Parents attach the arm of a drawing robot at home, and this ring joins its two halves by hand, without tools; there are two in each robot, so 200,000 a year. Measured outward along the arm from a plane 50.3 mm from the shoulder, the inner half has an 11 mm neck from 2.4 to 5.6 mm, with fine grooves every 10°, and then a 13.4 mm head up to 9 mm, with flats 10.5 mm apart and 8° ramps on its back. The outer half has a 13.4 mm flange from 9.4 to 11.8 mm and a tongue with 5° flanks that seats in the head and carries twist and bending; the ring has to draw it home, hold it against 40 N along the arm when a child lifts the robot by its pen, and stay on the outer half when the arm is off.

The ring must pull on one half and push on the other, so it has two sets of catches.

Two lugs, 4.5 mm wide and 11.2 mm apart, pass the head's flats. A quarter turn takes them up the ramps behind the head. At 8° the ramps lock by friction, so the joint doesn't work loose.

At the other end, two barbs snap over the flange. They are 0.35 mm deep and 40° wide, about 1.6 mm² each, so 40 N presses on them with about 13 MPa. They also keep the ring on the outer half.

Small pips on the lugs click into the neck's grooves. The ring's wide end, 18.7 mm across with a wall of about 1.3 mm, is their spring and a good grip. Two notches in its rim show when it is locked.

It is moulded in ABS. Lugs and barbs are staggered by 90°, so the mould's halves form both without a slide. The bore narrows toward the outer end by 0.07 mm on the radius, for the core that leaves by the wide end. Over the lugs the core leaves by the outer end and would drag, so two strips there, each 40° wide, are drafted the other way from just above the ramps, 0.6° open to the outer end. They start at a radius of 6.9 mm, outside the bore's widest 6.87 mm, so nothing is left to catch the core. The rest of the bore, 0.1 mm clear of head and flange at its narrowest, centres the ring.

The model, in build123d:

```python
"""Collar. A quarter turn draws two lugs up the ramps behind the inner half's head, and two barbs press the outer half's tongue home. The wide end's thin wall is the spring of the detent."""

import math
from build123d import *

DRAFT = 0.6  # degrees, on the walls and the bore
RAMP = 8  # degrees; the bayonets draw tight on ramps that lock themselves
COLLAR_L = 13.3
COLLAR_D = (18.7, 16)
COLLAR_STEP = 7.6
HEAD_D = 13.4
NECK_D = 11
NECK = (2.4, 5.6)
FLANGE = (9.4, 11.8)
LUG_W, LUG_R, BARB, BARB_SPAN = 4.5, 5.6, 0.35, 40  # the collar's lugs; its barbs' depth and degrees
CLICK = 0.12
BOTTOM = (Align.CENTER, Align.CENTER, Align.MIN)


def lean(height, angle=DRAFT):
    return abs(height) * math.tan(math.radians(angle))


def ramp(z, turn=0):
    """A bayonet's ramp through height z, rising along y, turned about z."""
    return Plane(Pos(Z=z) * Rot(Z=turn) * Rot(X=RAMP))


def section(points, plane=Plane.XZ):
    """A closed outline of (radius, height) points, to be revolved."""
    return Face(plane * Wire.make_polygon(points))


bore, (big, small), step = HEAD_D / 2 + 0.1, (d / 2 for d in COLLAR_D), COLLAR_STEP - 1.4
foot, catch = NECK[0] + 0.8, HEAD_D / 2 - BARB
with BuildPart() as lug:
    with Locations((LUG_R, 0, foot)):
        Box(bore + 0.5 - LUG_R, LUG_W, NECK[1], align=(Align.MIN, Align.CENTER, Align.MIN))
    with Locations((NECK_D / 2 - CLICK + 0.5, 0, foot)):
        Cylinder(0.5, NECK[1], align=BOTTOM)
    split(bisect_by=ramp(NECK[1]), keep=Keep.BOTTOM)
    revolve(Rot(Z=-20) * section([(bore, foot), (small + 0.2, foot), (small + 0.2, step + 0.4), (bore, step + 0.4)]), Axis.Z, 40)
with BuildPart() as barb:
    revolve(Rot(Z=-BARB_SPAN / 2) * section([(catch, FLANGE[1]), (bore + 0.4, FLANGE[1]), (bore + 0.4, COLLAR_L - 0.1), (bore + 0.1, COLLAR_L - 0.1), (catch, FLANGE[1] + 0.5)]), Axis.Z, BARB_SPAN)
with BuildPart() as strip:
    # over a lug the bore opens to the outer end, by which the core that forms the ramp leaves
    revolve(Rot(Z=-20) * section([(bore - 0.5, step), (bore + 0.1, step), (bore + 0.1 + lean(COLLAR_L + 1 - step), COLLAR_L + 1), (bore - 0.5, COLLAR_L + 1)]), Axis.Z, 40)
with BuildPart() as collar:
    revolve(section([(small + 0.1, 0), (big - 0.4, 0), (big - lean(COLLAR_STEP), 0.4), (big, COLLAR_STEP - 0.8), (small + 0.6, COLLAR_STEP), (small + lean(5.7), COLLAR_STEP),
                     (small, COLLAR_L - 0.3), (small - 0.3, COLLAR_L), (bore, COLLAR_L), (bore + lean(COLLAR_L - step), step + 0.4), (bore + 0.5, step), (small, step - 0.4)]), Axis.Z)
    add([Rot(Z=turn) * lug.part for turn in (0, 180)])
    add([Rot(Z=turn) * barb.part for turn in (90, 270)])
    add([Rot(Z=turn) * strip.part for turn in (0, 180)], mode=Mode.SUBTRACT)
    # two notches in the rim show where the collar is locked
    with GridLocations(2 * big, 0, 2, 1):
        Box(3, 1.4, 0.8, align=BOTTOM, mode=Mode.SUBTRACT)

result = collar.part
```
